The outer beam of a drone's folding arm is a downward-open ABS channel, 10 mm wide and 3.2 mm high with 1.1 mm walls, and needs a lower half that makes it stiff enough for a 10 N downward knock at the motor and encloses three 0.8 mm wires. From the elbow axis on the seam, x outward, the channel ends in a round motor pod of 10.1 mm radius at x 36, whose motor plate has its underside 8.1 mm up and takes three M1.6 × 4 screws from below on a 9 mm circle, the first on the outer side, with 2 mm of thread to enter the motor above the 1.1 mm plate. At the elbow a 4.2 mm post passes through, the channel's side walls begin only at x 3.5, its 6.6 mm bush ends on the seam, the fork's floor is 3.0 mm down, and a sprung plunger at x −4.9, with a 30° ridge 0.5 mm off centre, presses up with 16 N and must click when the beam is straight.

Stiffness comes first. The cover is 2.8 mm deep, 0.2 mm clear of the fork's floor, and makes a box 6 mm high with the channel. Where the side walls begin, 10 N × 32.5 mm on a section modulus of 48 mm³ gives about 7 MPa. Left unbonded, the two halves would be several times less stiff, so they are cemented. Lips 1.2 mm high, from x 8 to 24, give the cement its lap, and ABS takes solvent cement well.

The cover is moulded in one pull. Under the pod it becomes a rounded bowl with three towers, bored 3.5 mm for the screw heads. Each ends in a 0.9 mm floor against the motor plate, which leaves the screw its 2 mm of thread.

At the elbow the floor is 2 mm thick, so that a V-shaped notch with 30° flanks can be sunk about 1.1 mm into it for the plunger. The sides are open there, and the wires pass round the bush.

The model, in build123d:

```python
"""Beam cover. x runs outward from the elbow's axis; the seam with the channel lies at z = 28.3."""

import math
from functools import cache
from build123d import *

WALL = 1.1
RIB = 0.9
DRAFT = 1
RIB_DRAFT = 0.5
PLAY = 0.1
MOTOR_SCREW = dict(d=1.6, head=3.2, high=1.3, clear=1.8, bore=3.5)
KEEL_Z = 24  # a level below the whole cover
BEAM_L = 36
SHOULDER_R = 8.5
POCKET_PLAY = 0.3
POST_D = 4.2
BUSH_D = 6.6
EYE_FLOOR = 2
LEAD_IN = 0.3
BEAM_W = 10
BEAM_Z0 = 25.5
BEAM_SEAM = 28.3
EYE_OPEN = 3.5
BEAM_LIP = (8, 24, 1.2, 1)  # from x, to x, height, thickness
POD_R = 10.1
POD_Z0 = 24.6
POD_ROUND = 3.6
NOSE_RAMP, NOSE_R, NOSE_LIFT, NOSE_OFFSET = 30, 1, 0.7, 0.5  # the nose stops this far short of its groove's middle, on one flank
RIDGE_R, RIDGE_Z = (face + NOSE_LIFT + NOSE_R * (1 / math.cos(math.radians(NOSE_RAMP)) - 1) for face in (SHOULDER_R + POCKET_PLAY, BEAM_Z0))
SEAT_Z = 37.5
MOTOR_PCD = 9


def lean(height, angle=DRAFT):
    return abs(height) * math.tan(math.radians(angle))


def polar(radius, angle):
    return Vector(radius, 0).rotate(Axis.Z, angle)


def both_sides(half):
    """The corners of a left half, followed by their mirror images."""
    return [*half, *((x, -y, r) for x, y, r in reversed(half) if y)]


def outline(corners, inset=0, z=0):
    """A closed wire round the corners (x, y, radius), which run anticlockwise, moved inward by inset."""
    points, arcs = [Vector(x, y, z) for x, y, _ in corners], []
    for k, (point, corner) in enumerate(zip(points, corners)):
        come, go = (point - points[k - 1]).normalized(), (points[(k + 1) % len(points)] - point).normalized()
        half = math.atan2(come.cross(go).Z, come.dot(go)) / 2
        inward, way = Vector(0, 0, 1).cross(come + go).normalized(), math.copysign(1, half)
        tip, radius = point + inward * (inset / math.cos(half)), max(corner[2] - way * inset, 0.2)
        reach = radius * math.tan(abs(half))
        arcs.append((tip - come * reach, tip + inward * (way * radius * (1 / math.cos(half) - 1)), tip + go * reach))
    return Wire([edge for arc, after in zip(arcs, arcs[1:] + arcs[:1]) for edge in (Edge.make_three_point_arc(*arc), Edge.make_line(arc[2], after[0]))])


def walled(corners, *levels):
    """A solid through that outline at each (z, inset)."""
    return Solid.make_loft([outline(corners, inset, z) for z, inset in levels], ruled=True)


def within(levels, wall, closed):
    """The (z, inset) levels one wall further in. They run from an open end; the last is a floor or roof if closed."""
    points = [Vector(inset, z) for z, inset in levels]
    points += [points[-1] + Vector(100, 0)] * closed
    turn = math.copysign(90, levels[0][0] - levels[-1][0])
    normals = [(b - a).normalized().rotate(Axis.Z, turn) for a, b in zip(points, points[1:])]
    moved = [points[0] + Vector(wall / normals[0].X, 0)]
    moved += [p + (a + b) * (wall / (1 + a.dot(b))) for p, a, b in zip(points[1:], normals, normals[1:])]
    moved += [points[-1] + Vector(wall / normals[-1].X, 0)] * (not closed)
    return [(p.Y, p.X) for p in moved]


def post(d, root, tip, draft=RIB_DRAFT):
    """A round post or core, d across at z = tip and wider at z = root."""
    return Solid.make_cone(d / 2 + lean(tip - root, draft), d / 2, abs(tip - root), Plane((0, 0, root), x_dir=(1, 0, 0), z_dir=(0, 0, tip - root)))


def lead_in(d, mouth, way, size=LEAD_IN):
    """The chamfer at the mouth of a bore that runs up (1) or down (-1) from there."""
    return post(d - 2 * PLAY, mouth, mouth + way * (size + PLAY), 45)


def rib(length, width, root, tip, draft=RIB_DRAFT):
    """A rib or a blade of steel, length by width at z = tip and larger at z = root."""
    more = 2 * lean(tip - root, draft)
    return Solid.make_loft([Wire.make_rect(length + grow, width + grow, Plane.XY.offset(z)) for z, grow in ((root, more), (tip, 0))], ruled=True)


def block(x0, x1, y0, y1, z0, z1):
    return Solid.make_box(x1 - x0, y1 - y0, z1 - z0, Plane((x0, y0, z0)))


def side_prism(corners, inset, half):
    """A side view (x, z, radius) run through from y = -half to half."""
    return Solid.extrude(Plane.XZ.offset(-half) * Face(outline(corners, inset)), (0, -2 * half, 0))


def counterbore(screw, root, floor, wall=0):
    """The room for a screw's head and driver; with a wall, the tower round it."""
    return post(screw["bore"] + 2 * wall, root, floor + math.copysign(wall, floor - root))


BEAM_PLAN = [(BEAM_L, BEAM_W / 2, 1), (-BEAM_W / 2, BEAM_W / 2, BEAM_W / 2 - 0.1)]


def round_form(levels):
    """A body of revolution through (z, radius)."""
    return Solid.revolve(Face(Wire.make_polygon([(0, 0, levels[0][0]), *((r, 0, z) for z, r in levels), (0, 0, levels[-1][0])])), 360, Axis.Z)


def bowl_form(wall=0):
    """The beam's underside and the pod's bowl."""
    bar = walled(both_sides(BEAM_PLAN), *within([(BEAM_SEAM, 0), (BEAM_Z0 + 0.5, 0.1), (BEAM_Z0, 0.5)] if not wall else [(BEAM_SEAM, 0), (BEAM_Z0, 0.1)], wall, closed=True))
    with BuildPart() as bowl:
        add(round_form([(POD_Z0 + wall, POD_R - wall - lean(BEAM_SEAM - POD_Z0 - wall, 3)), (BEAM_SEAM, POD_R - wall)]))
        fillet(bowl.edges().group_by(Axis.Z)[0], POD_ROUND - wall)
    return bar + Pos(BEAM_L, 0) * bowl.part


def eye_gap(z0, z1):
    """The eye has no side wall, so that the wires can pass round its bush."""
    return block(-10, EYE_OPEN, -10, 10, z0, z1)


def motor_screws():
    return [polar(MOTOR_PCD / 2, angle) for angle in (0, 120, 240)]


def motor_bores(wall=0):
    return [Pos(BEAM_L + p.X, p.Y) * counterbore(MOTOR_SCREW, POD_Z0 - 1, SEAT_Z - WALL - RIB, wall) for p in motor_screws()]


def eye_notch(wall=0):
    """The elbow's plunger lies on one of its flanks, and so presses the straight beam on its stop."""
    top, reach = RIDGE_Z + lean(NOSE_OFFSET, NOSE_RAMP), BEAM_W / 2
    corners = [(0, top, 0.5), *((side * reach, top - lean(reach, NOSE_RAMP), 0.2) for side in (-1, 1))]
    return Pos(-reach, 0) * Rot(0, 0, 90) * side_prism(corners, -wall, reach - POST_D / 4)


@cache
def make_beam_cover():
    """Cemented to the beam along both walls and at the bush, so that the two bend as one box. Its three towers take the motor's screws."""
    eye_top, (lip_from, lip_to, lip_h, lip_t) = BEAM_Z0 + EYE_FLOOR, BEAM_LIP
    with BuildPart() as cover:
        add(bowl_form())
        eye_floor = side_prism([(-10, KEEL_Z, 1), (lip_from, KEEL_Z, 1), (lip_from, BEAM_Z0 + WALL / 2, 0.2), (EYE_OPEN + 1, eye_top, 2), (-10, eye_top, 1)], 0, 10)
        add([bowl_form(WALL) - eye_floor, eye_gap(eye_top, BEAM_SEAM)], mode=Mode.SUBTRACT)
        add(post(BUSH_D, eye_top, BEAM_SEAM))
        add([post(POST_D + 2 * PLAY, BEAM_Z0, BEAM_SEAM), lead_in(POST_D + 2 * PLAY, BEAM_SEAM, -1), eye_notch()], mode=Mode.SUBTRACT)
        add([tower & block(0, 50, -20, 20, POD_Z0 + 0.8, SEAT_Z) for tower in motor_bores(RIB)])
        for side in (1, -1):  # lips locate the beam, and give the cement its lap
            with Locations(((lip_from + lip_to) / 2, side * (BEAM_W / 2 - WALL - PLAY - lip_t / 2))):
                add(rib(lip_to - lip_from, lip_t, BEAM_Z0 + 0.8, BEAM_SEAM + lip_h))
                with Locations((0, side * RIB / 2)):
                    add(rib(lip_to - lip_from - PLAY, RIB, BEAM_Z0 + 0.8, BEAM_SEAM))
        add(motor_bores(), mode=Mode.SUBTRACT)
        with Locations([p + Vector(BEAM_L, 0) for p in motor_screws()]):
            add(post(MOTOR_SCREW["clear"], SEAT_Z, SEAT_Z - 3), mode=Mode.SUBTRACT)
    return cover.part


result = make_beam_cover()
```
